- **Job:** the only pivot of a pair of hand pincers. It holds two crossed steel levers together for good and lets one of them swing.
- **Datum:** the plane where the levers touch, z = 0, on the pivot axis.
- **Swinging lever:** z = 0 to 6, bore 8.5 mm H9. It needs 0.05 to 0.10 mm of play across and 0.01 to 0.05 mm endways once assembled.
- **Fixed lever:** z = 0 to -6, bore 6 mm. The pivot must not turn in it.
- Both bores have 0.3 mm chamfers at each mouth. The outer faces have flat seats 11.5 mm across.
- **Room:** nothing beyond z = ±9.5, the level of the jaws' sides.
- **Load:** 2,770 N across the axis at z = 0. Work at one end of the jaws also tries to tilt the levers apart.
- **Assembly:** put in from +z, with a press or spinning tool free to reach the -z side.
- Oiled, in wet barns. 50,000 a year.

The end play must survive assembly, so the rivet has a shoulder. An 8.45 mm journal, 6.03 mm long, stands on the fixed lever and leaves the 6 mm swinging lever 0.03 mm free. Between the chamfer and the journal's rim the shoulder bears on 22 mm². At about 400 MPa yield that takes some 9 kN, against an estimated 5 kN to spin the tail.

The tail fills the 6 mm bore and is spun into a head 9 mm across and 2 mm high, which locks it in the fixed lever. In shear it carries 2,770 N / 28.3 mm² = 98 MPa. The ready-made head is 11.5 mm across, the full width of the seat, and 2 mm high, so both ends stay inside the jaws' sides.

C10C wire is soft enough to head cold twice. Inside corners have 0.25 mm radii, which clear the 0.3 mm chamfers. Journal, shoulder and the underside of the head are ground in one plunge, because together they set the play.

The part in FreeCAD (millimetres):

```python
"""Rivet. Its shoulder bears on the fixed half at z = 0, so that spinning the lower head cannot clamp the moving half."""

import FreeCAD as App
import Part
from FreeCAD import Vector

arm_t = 6
pivot_d, tail_d = 8.5, 6  # reamed bores of the moving and of the fixed half
pivot_play, end_play = 0.05, 0.03
head_d, head_h, head_r = 11.5, 2, 0.5
under_head_r = 0.25  # also in the shoulder's corner
set_head_d, set_head_h = 9, 2

pivot_r = (pivot_d - pivot_play) / 2
pivot = Part.makeCylinder(pivot_r, arm_t + end_play)
head = Part.makeCylinder(head_d / 2, head_h, Vector(0, 0, arm_t + end_play))
tail = Part.makeCylinder(tail_d / 2, arm_t, Vector(0, 0, -arm_t))
set_head = Part.makeCylinder(set_head_d / 2, set_head_h, Vector(0, 0, -arm_t - set_head_h))
part = pivot.multiFuse([head, tail, set_head]).removeSplitter()

# both ends of the tail, and the pivot's upper end
circles = [e for e in part.Edges if isinstance(e.Curve, Part.Circle)]
tail_ends = [e for e in circles if abs(e.Curve.Radius - tail_d / 2) < 1e-6]
pivot_end = [
    e for e in circles
    if abs(e.Curve.Radius - pivot_r) < 1e-6 and e.Curve.Center.z > arm_t / 2
]
part = part.makeFillet(under_head_r, tail_ends + pivot_end)

# outer rims of both heads
circles = [e for e in part.Edges if isinstance(e.Curve, Part.Circle)]
rims = [
    e for e in circles
    if e.Curve.Center.z > arm_t + end_play + head_h / 2
    or e.Curve.Center.z < -arm_t - set_head_h / 2
]
part = part.makeFillet(head_r, rims)

result = part
Part.show(result)
```
